- Keeps a motor magnet from bursting at 48,000 rpm (5,027 rad/s).
- The magnet is a samarium-cobalt ring: outside 22.03 mm, bore 18, length 16, two poles across its diameter. It weighs 8,400 kg/m³, has a stiffness of about 150 GPa and is brittle, so it must stay in compression.
- Lengths count from one end of the magnet. Spacer collars close against it at 0 and 16 mm.
- Motor teeth surround it from 1 to 15 mm, with a bore of 26 mm. Their alternating field, at 800 Hz, has to pass through this part.
- Other sleeves on the same shaft are ground to 24 mm after assembly; the shaft then goes through fixed bores of 24.6 mm.
- It runs in purged vacuum at up to 120 °C.
- We need 1,000 a year.

Spinning alone would put the magnet under 8,400 × (5,027 × 0.010)² = 21 MPa of tension, which a brittle ring should not carry. The can therefore squeezes it beforehand.

Its bore is 22 mm, 0.03 tight. That strain of 0.00136 is shared between 0.9 mm of titanium and 2 mm of magnet: 0.00136 / (2 / 0.9 / 114 + 1 / 150) = 0.052 GPa. About 50 MPa of compression at rest leaves roughly 30 at full speed.

Titanium grade 5 is strong and light, so little of its strength goes into carrying itself. It is non-magnetic and lets the field through, and its high electrical resistance keeps eddy currents small.

The outside is 23.8 mm. This leaves 1.1 mm of air to the teeth and stays 0.1 below the ground sleeves, clear of the wheel. The can is as long as the magnet, so no end of it goes unsupported. It is a plain ring turned from tube, with 0.2 mm chamfers to start the press.

The model, in OpenSCAD:

```openscad
// Magnet can.

$fn = 96;

MOTOR_LENGTH = 14;
OVERHANG = 1;
MAGNET_D = 22;
COLLAR_D = 23.8;
bore = MAGNET_D;
outside = COLLAR_D;
height = MOTOR_LENGTH + 2 * OVERHANG;
edge = 0.2;

// Wall section, chamfered at all four corners
rotate_extrude()
    polygon([
        [bore / 2 + edge, 0],
        [outside / 2 - edge, 0],
        [outside / 2, edge],
        [outside / 2, height - edge],
        [outside / 2 - edge, height],
        [bore / 2 + edge, height],
        [bore / 2, height - edge],
        [bore / 2, edge]
    ]);
```
